- Body of the electromagnet that releases a hoist's motor brake. Depths count from its pole face.
- Pulls in a flat steel armature, 80 mm across, over a gap of 0.3 mm against 172 N.
- Six springs, 5.7 mm across, push the armature away; each must be 15.3 mm long with the brake closed.
- Coil on its bobbin: 44.2 mm inside, 62.8 mm outside, its back 15 mm deep. A lead spout of 5.8 mm points rearward, 26.75 mm from the axis at 45 degrees.
- Three M4 x 40 screws on a 71 mm circle, at 90, 210 and 330 degrees, hold it on spacer sleeves.
- A 20 mm hub turns through it, with a 20 x 30 x 7 mm lip seal.
- A rubber dust ring, 79.4 mm inside, grips its rim from 1.2 to 6.2 mm.
- The fan turns 28 mm behind the pole face.
- Dust and water jets outside; 2,000 a year.

Flux has to run round the coil, so this is one solid piece of low-carbon steel: a sawn slug, turned, with groove and holes milled.

The groove, 44 to 63 mm across and 15 mm deep, leaves an inner and an outer pole and a 4 mm back. The back is the tightest place for the flux, with π x 44 x 4 = 553 mm² at the inner pole. Pulling 172 N through pole faces of 948 and 1,571 mm² takes about 0.5 mWb, or 0.9 T there, well short of saturation.

The spring pockets lie in the outer pole. The inner one is only 7 mm wide beside the seal, and a 6 mm pocket would leave 0.5 mm walls. They are 15 mm deep, which with the 0.3 mm gap gives the springs their length. The screws pass between them on the same circle.

The seal's seat is bored from the back to a shoulder 6 mm behind the pole face. A 6 mm hole lets the spout through.

CAD program (OpenSCAD, mm):

```openscad
// Brake yoke.

$fn = 180;
eps = 0.01;

BRAKE_D = 80;
BRAKE_CIRCLE = 71;
BRAKE_SPRINGS = 6;  // 172 N and 3 N m together; with one broken, 2.5 N m against the load's 1.1
BRAKE_SPRING_POCKET = 6;
YOKE_L = 19;
YOKE_DEPTH = 15;
COIL_ROOM = [44, 63];
YOKE_BORE = 26;
BRAKE_SEAL = [20, 30];  // a lip seal in the yoke runs on the hub
BRAKE_SEAL_Z = 6;
LEADS_HOLE = 6;
YOKE_OUTLET_ANGLE = 45;
LEAD_IN = 0.8;


module polar(radius, angle) {
    rotate([0, 0, angle]) translate([radius, 0, 0]) children();
}

// A turned ring from z = 0, with both ends chamfered outside (edge) and in the bore (mouth).
module shaft(d, length, bore, edge = 0.5, mouth = 0.5) {
    rotate_extrude()
        polygon([
            [bore / 2, mouth],
            [bore / 2 + mouth, 0],
            [d / 2 - edge, 0],
            [d / 2, edge],
            [d / 2, length - edge],
            [d / 2 - edge, length],
            [bore / 2 + mouth, length],
            [bore / 2, length - mouth]
        ]);
}

module seal_seat() {
    translate([0, 0, BRAKE_SEAL_Z])
        cylinder(d = BRAKE_SEAL[1], h = YOKE_L - BRAKE_SEAL_Z + eps);
    translate([0, 0, YOKE_L - 2 * LEAD_IN])
        cylinder(d1 = BRAKE_SEAL[1] - 2 * LEAD_IN,
                 d2 = BRAKE_SEAL[1] + 2 * LEAD_IN + 2 * eps,
                 h = 2 * LEAD_IN + eps);
}

module brake_springs() {
    for (k = [0 : BRAKE_SPRINGS - 1])
        polar(BRAKE_CIRCLE / 2, k * 360 / BRAKE_SPRINGS)
            translate([0, 0, -eps])
                cylinder(d = BRAKE_SPRING_POCKET, h = YOKE_DEPTH + eps);
}

module coil_room() {
    translate([0, 0, -eps])
        linear_extrude(YOKE_DEPTH + eps)
            difference() {
                circle(d = COIL_ROOM[1]);
                circle(d = COIL_ROOM[0]);
            }
}

module brake_screws() {
    for (angle = [90, 210, 330])
        polar(BRAKE_CIRCLE / 2, angle)
            translate([0, 0, -eps])
                cylinder(d = 4.3, h = YOKE_L + 2 * eps);
}

// for the leads
module yoke_outlet() {
    polar((COIL_ROOM[0] + COIL_ROOM[1]) / 4, YOKE_OUTLET_ANGLE)
        translate([0, 0, YOKE_DEPTH - eps])
            cylinder(d = LEADS_HOLE, h = YOKE_L - YOKE_DEPTH + 2 * eps);
}

difference() {
    shaft(BRAKE_D, YOKE_L, bore = YOKE_BORE);
    seal_seat();
    brake_springs();
    coil_room();
    brake_screws();
    yoke_outlet();
}
```
